Design the conducting cage for the rotor of a four-pole induction motor, which drives a conveyor drum. It runs straight from 3 x 400 V, 50 Hz, has to start with the belt loaded, and gives 0.77 Nm at 1,350 rpm.

The cage lies in a core of 0.5 mm steel sheets, 60 mm long, 49.4 mm across and bored 12 mm. The core's slots will be punched to suit your bars, but no steel web may be thinner than 0.75 mm. The stator round it has 24 slots and a bore of 50 mm, through which the finished rotor is inserted.

Beyond each end face of the core there is 19 mm of room, between the 12 mm shaft and winding heads 52 mm across inside. The rotor has to be balanced after the cage is in. Quiet running counts. The motor runs all day in warm oil. We need 20,000 cages a year.

Starting a loaded belt without a controller takes some resistance in the rotor. Aluminium A380 has more of it than pure aluminium, and casts well. Cast straight through the core, it fills the slots and joins bars and end rings without a separate joint.

There are 18 bars of 28 mm², sized for 10 % slip at full load. The price is heat: 0.77 Nm x 141 rad/s = 109 W, and 109 x 0.1 / 0.9 = 12 W stays in the rotor. The bars are pear-shaped, so the steel teeth between them keep an even width of 3.6 mm. Outside each bar 0.8 mm of steel remains.

Over the core's length the bars twist by 15°, one stator slot. No bar then passes a slot opening all at once, which smooths torque and noise.

The end rings are 48 mm across and 7 mm long, with draft. They pass the stator's bore with 1 mm all round. Their section of about 80 mm² is nearly three times a bar's, so metal can be taken off for balancing.

The model, in build123d:

```python
"""Rotor cage."""

from math import cos, pi, radians, sin
from build123d import *

STACK = 60
BARS, BAR_D, BAR_AT, BAR_FOOT, SKEW, END_RING, END_RING_D, END_RING_BORE = 18, 4, 21.9, 13.5, 15, 7, 48, 24


def polar(radius, angle):
    return radius * cos(radians(angle)), radius * sin(radians(angle))


def revolved(*corners):
    """A solid about z, from its section's corners: (r, z), or (r, z, fillet radius)."""
    with BuildPart() as solid:
        with BuildSketch(Plane.XZ) as section:
            Polygon(*[c[:2] for c in corners], align=None)
            for r, z, size in [c for c in corners if len(c) == 3]:
                fillet(section.vertices().sort_by_distance((r, z, 0))[0], size)
        revolve(axis=Axis.Z)
    return solid.part


def mirrored(point):
    return point[0], -point[1]


def cage_bars():
    """The rotor's pear-shaped bars, skewed by one stator slot. They are sized for the silicon alloy, whose resistance starts a loaded belt: 10% slip at full load."""
    side, foot_r = 90 + 180 / BARS, BAR_D / 2 - (BAR_AT - BAR_FOOT) * sin(pi / BARS)
    top, foot = [(at + polar(r, side)[0], polar(r, side)[1]) for at, r in ((BAR_AT, BAR_D / 2), (BAR_FOOT, foot_r))]
    with BuildSketch(Plane.XY.offset(-STACK / 2)) as bar:
        with BuildLine():
            ThreePointArc(top, (BAR_AT + BAR_D / 2, 0), mirrored(top))
            Line(mirrored(top), mirrored(foot))
            ThreePointArc(mirrored(foot), (BAR_FOOT - foot_r, 0), foot)
            Line(foot, top)
        make_face()
    twisted = Solid.extrude_linear_with_rotation(bar.sketch.face(), (0, 0, -STACK / 2), (0, 0, STACK), SKEW)
    return [twisted.rotate(Axis.Z, k * 360 / BARS) for k in range(BARS)]


def cage_end_rings():
    low, high = STACK / 2, STACK / 2 + END_RING
    with BuildPart() as rings:
        add(revolved((END_RING_BORE / 2, low), (END_RING_D / 2, low), (END_RING_D / 2 - 0.4, high), (END_RING_BORE / 2 + 0.5, high, 1)))
        mirror(about=Plane.XY)
    return rings.part


with BuildPart() as cage:
    add(cage_end_rings())
    add(cage_bars())

result = cage.part
```
